Our small air gripper can't be bolted straight to the robot's tool adapter, because its threads are in its back. Design the piece between them.

Datum: the adapter's front face, on its centre. The adapter is 44 mm across, with a 10 mm centre bore and two M4 threads, 8 mm deep, at x ±15. The gripper's back is a flat rectangle, 16.4 mm in x and 23 mm in y, with two M3 threads, 6.5 mm deep, at y ±9.

Gripper and part together weigh under 0.2 kg, so the load is only a few newtons, but trainees will knock it against things. It must come off the adapter without dismantling the gripper, and go back on centre.

Dry room; one per robot, 150 robots a year.

The two screw pairs work from opposite sides. The M3 screws must come from the adapter's side, since the gripper's threads face that way. They go in first, and their heads must vanish: 6 mm counterbores, 3.3 mm deep, hide a 3 mm head and leave 2.7 mm under it.

The M4 screws come from the gripper's side. At x ±15 their heads clear the gripper's body by 3.3 mm, so the whole gripper comes off with two screws.

That makes a disc 6 mm thick, 44 mm across to match the adapter. A pilot of 9.96 mm, 2 mm long, enters the adapter's bore and brings it back on centre. The counterbores pass it with 1 mm to spare.

The loads are tiny, so 6061-T6 is ample and adds little weight. The disc and its pilot are turned together, then drilled and anodised.

The model, in FreeCAD:

```python
"""Gripper plate. The origin is the robot's wrist centre, so the adapter's front face lies at z = 97; z runs toward the gripper."""

import FreeCAD as App
import Part
from FreeCAD import Vector

WRIST = 85  # wrist centre to the flange's face
CLEARANCE = {2.5: 2.7, 3: 3.4, 4: 4.5, 5: 5.5, 6: 6.6, 10: 11}  # ISO 273
SLIP = 0.04  # off the spigot of a located fit

ADAPTER_D, ADAPTER_T, TOOL_PLATE_T, TOOL_PILOT, TOOL_SCREW_X = 44, 12, 6, 10, 15
GRIPPER_SCREW_Y = 9
TOOL_PLATE_DROP = WRIST + ADAPTER_T
GRIPPER_DROP = TOOL_PLATE_DROP + TOOL_PLATE_T


def spun(points):
    """The solid that a (radius, z) outline sweeps round Z."""
    outline = Part.makePolygon([Vector(r, 0, z) for r, z in points + points[:1]])
    return Part.Face(outline).revolve(Vector(0, 0, 0), Vector(0, 0, 1), 360)


def hole(x, y, d, depth):
    """A flat-bottomed hole that goes up from the plate's adapter side."""
    return Part.makeCylinder(d / 2, depth, Vector(x, y, TOOL_PLATE_DROP))


edge = 0.5
pilot_r = (TOOL_PILOT - SLIP) / 2
plate_r = ADAPTER_D / 2
pilot_z = TOOL_PLATE_DROP - 2
GRIPPER_PLATE = spun([
    (0, pilot_z),
    (pilot_r - edge, pilot_z),
    (pilot_r, pilot_z + edge),
    (pilot_r, TOOL_PLATE_DROP),
    (plate_r - edge, TOOL_PLATE_DROP),
    (plate_r, TOOL_PLATE_DROP + edge),
    (plate_r, GRIPPER_DROP - edge),
    (plate_r - edge, GRIPPER_DROP),
    (0, GRIPPER_DROP),
])

GRIPPER_SCREW_SINK = 3.3
GRIPPER_PLATE_HOLES = []
for side in (1, -1):
    GRIPPER_PLATE_HOLES += [
        hole(side * TOOL_SCREW_X, 0, CLEARANCE[4], TOOL_PLATE_T),
        hole(0, side * GRIPPER_SCREW_Y, CLEARANCE[3], TOOL_PLATE_T),
        hole(0, side * GRIPPER_SCREW_Y, 6, GRIPPER_SCREW_SINK),
    ]

result = GRIPPER_PLATE
for cutter in GRIPPER_PLATE_HOLES:
    result = result.cut(cutter)
Part.show(result)
```
